- Closes the rear of one flank of a robot's knee, behind the fork cheek that carries the joint. It takes only touch and light knocks.
- Datum: knee axis at the leg's middle; x toward this flank, y back, z up, in mm.
- Cheek: x 35 to 40; its rear edge lies at y = 22.5 by the axis and at 30.5 above z = 39. Two M2.5 threads enter that edge from behind, at x 37.5, z 44.5 and 64.5.
- Front cover: its outer face is at x = 45. From its lower rim at z = -30.5 it ends along y = 0 up to z = -15, curves back at a radius of 15 to y = 15.5 at the axis, runs up to z = 29, slants to y = 30 at z = 50 and then runs straight up.
- The shin swings through between x ±30.3, so the back must stay open there.
- On the left leg this is the outer flank, where an ankle push rod swings up behind the cover as the knee bends. Its upper eye is 21 across, at x 36.5 to 42.5, on a 36 mm crank that points back from an axis 78 below the knee's. The ankle rolls by ±20°. The controller limits the knee by ankle pitch alone: to 130° at -30°, 120° at 0° and 98° at 45°.
- The thigh turns above z = 70; its cover is 88 wide and 89 deep.
- 120 a year.

The cover curves two ways and has screw bosses inside. At 120 a year a mould wouldn't pay, so it is sintered in PA12 and painted.

If front, flanks and back were one piece, it couldn't pass over the cheeks. The front cover slides on from the front, and this small piece closes the flank from behind. Both meet along the edge of the flank's flat face, so the seam follows a line that is there anyway. Only under the flat does it cut across the bevel, at y = 0.

This cover's edge stays 0.5 mm back from the front cover's all along the seam. Each cover can come out 0.2 mm too large, and paint adds up to 0.05 mm a face, which makes 0.5 mm in all. Without the gap, the edges could touch first and hold the bosses off the cheek.

The wall is 2.2 mm. The skin follows the cheek: narrow beside the axis, and wider above to run into the thigh's section. It stops at x = 32.5, which leaves 2.2 mm to the swinging shin, and at z = 69.2, which leaves 0.8 mm under the turning thigh.

The ankle's rod swings close behind the cover. At a knee bend of 120° its eye passes 1 mm away while the foot is level, but with the foot's outer edge rolled up by 20° it would run 9 mm into the cover. No other shape of cover would help, as the eye would run 2 mm into the cheek too. So the controller's programmer is asked to let the knee's limit follow the angle of that rod's crank instead of ankle pitch: 130° with the crank 30° down, 120° with it square to the shin, and 95° from 45° up, evenly in between. The eye then stays at least 1 mm clear. Until the controller has that limit, a rolled foot can still drive the rod into the cover.

Two 8 mm bosses reach in to the cheek's rear edge, so the screws press solid plastic on metal and don't bend the skin. The heads are sunk in 5.4 mm bores with 1.5 mm of plastic under them.

The part in CadQuery (millimetres):

```python
"""Knee rear cover. Closes one flank behind its cheek."""

from math import hypot
import cadquery as cq


def both_sides(half):
    """A closed outline from its half at positive x."""
    return [*half, *((-p[0], *p[1:]) for p in reversed(half))]


HIP_Z = 453
KNEE_Z = 253
CLEARANCE = {2: 2.4, 2.5: 2.9, 3: 3.4, 4: 4.5, 5: 5.5}
FLANGE = 4  # stand-out
CHEEK = 5
GAP = 35  # from the middle to a cheek
HOLDER_WALL = 3
THIGH_FLANGE_Z = 322
HIP_CHEEK = HIP_Z - THIGH_FLANGE_Z - FLANGE + HOLDER_WALL
CHEEK_FOOT = 30.5
WALL = 2.2
SEAM = 0.3
MOVING_SEAM = 0.8
KNEE_SEAM = 0.5  # between the two covers: each can be 0.2 too large, and paint adds 0.05 a face
THIGH_HALF = 44
THIGH_DEPTH = (44.5, 58.5)
THIGH_CORNER = 15
THIGH_BLEND = 10
KNEE_TOP = HIP_Z - HIP_CHEEK - MOVING_SEAM
KNEE_FLAT = [(15.5, -15, 15), (15.5, 29, 22), (30, 50, 0), (30, 80, 0), (-30, 80, 0), (-30, 47, 0), (-15.5, 27, 22), (-15.5, -15, 15)]
KNEE_COVER_SCREWS = (44.5, 64.5)


def octagon(width, height, corner):
    x, y = width / 2, height / 2
    return both_sides([(x - corner, -y), (x, corner - y), (x, y - corner), (x - corner, y)])


def outline(plane, offset, points):
    """A polygon on a plane; a third number in a point rounds that corner."""
    face = cq.Face.makeFromWires(cq.Wire.makePolygon([cq.Vector(p[0], p[1], 0) for p in points], close=True))
    for p in points:
        if len(p) > 2 and p[2]:
            face = face.fillet2D(p[2], [min(face.Vertices(), key=lambda v: hypot(v.X - p[0], v.Y - p[1]))])
    base = cq.Workplane(plane).workplane(offset=offset)
    return base.newObject([face.outerWire().moved(base.plane.location)]).toPending()


def grown(points, by):
    """A counter-clockwise outline with every side moved outward, and its corner radii to match."""
    moved = []
    for a, p, b in zip([points[-1], *points], points, [*points[1:], points[0]]):
        u = cq.Vector(p[0] - a[0], p[1] - a[1], 0).normalized()
        v = cq.Vector(b[0] - p[0], b[1] - p[1], 0).normalized()
        k = by / (1 + u.dot(v))
        radius = p[2] + (by if u.cross(v).z > 0 else -by) if len(p) > 2 and p[2] else 0
        moved.append((p[0] + (u.y + v.y) * k, p[1] - (u.x + v.x) * k, radius))
    return moved


def prism(plane, points, start, end):
    """Extrudes an outline on a plane from one offset to another."""
    return outline(plane, start, points).extrude(end - start)


def crown(plane, flat, flare, depth, top, bottom, wall=0):
    """A flat top on a plane, a wide bevel round it, and straight sides from there to the bottom."""
    rim, brow = grown(flat, flare - wall), top - depth - 0.7 * wall
    bevel = cq.Solid.makeLoft(
        [outline(plane, brow, rim).val(), outline(plane, top - wall, grown(flat, -0.2 * wall)).val()], True)
    return cq.Workplane(obj=bevel).union(prism(plane, rim, bottom, brow))


def leg_section(half, depth, wall):
    return grown([(x, y, THIGH_BLEND) for x, y in octagon(2 * half, 2 * depth, THIGH_CORNER)], -wall)


def knee_skin(wall=0):
    """The outer half of the left knee, from the knee's centre."""
    flank = crown("YZ", KNEE_FLAT, 15.5, 5.5, THIGH_HALF + 1, 0, wall).union(
        prism("YZ", grown([(0, 85), (-47, 85), (-47, 35), (-27, 15), (0, 15)], -wall), 0, 39.5 - wall)  # the rim runs up into the brow
    )
    return prism("XY", leg_section(THIGH_HALF + 1.1, THIGH_DEPTH[0] - 0.5, wall), -40, KNEE_TOP - KNEE_Z).intersect(flank)


def knee_cover_screws(y):
    x = GAP + CHEEK / 2
    return cq.Workplane("XZ", origin=(0, y, 0)).pushPoints([(x, z) for z in KNEE_COVER_SCREWS])


def knee_half():
    bosses = knee_cover_screws(CHEEK_FOOT).circle(8 / 2).extrude(-70).intersect(knee_skin(WALL / 2))
    return (
        knee_skin()
        .cut(knee_skin(WALL))
        .union(bosses)
        .cut(knee_cover_screws(50).circle(CLEARANCE[2.5] / 2).extrude(50 - CHEEK_FOOT))
        .cut(knee_cover_screws(50).circle(5.4 / 2).extrude(50 - CHEEK_FOOT - 1.5))
    )


def behind_knee():
    """The room of a rear cover. It stays a seam's width back from the front one, which ends along the edge of the flank's flat."""
    # the back is open for the shin
    room = cq.Workplane("XY", origin=(32.5, KNEE_SEAM, -50)).box(60 - 32.5, 60 - KNEE_SEAM, 125, centered=False)
    return room.cut(prism("YZ", grown(KNEE_FLAT, KNEE_SEAM), GAP + CHEEK + SEAM, 60))


result = knee_half().intersect(behind_knee())
```
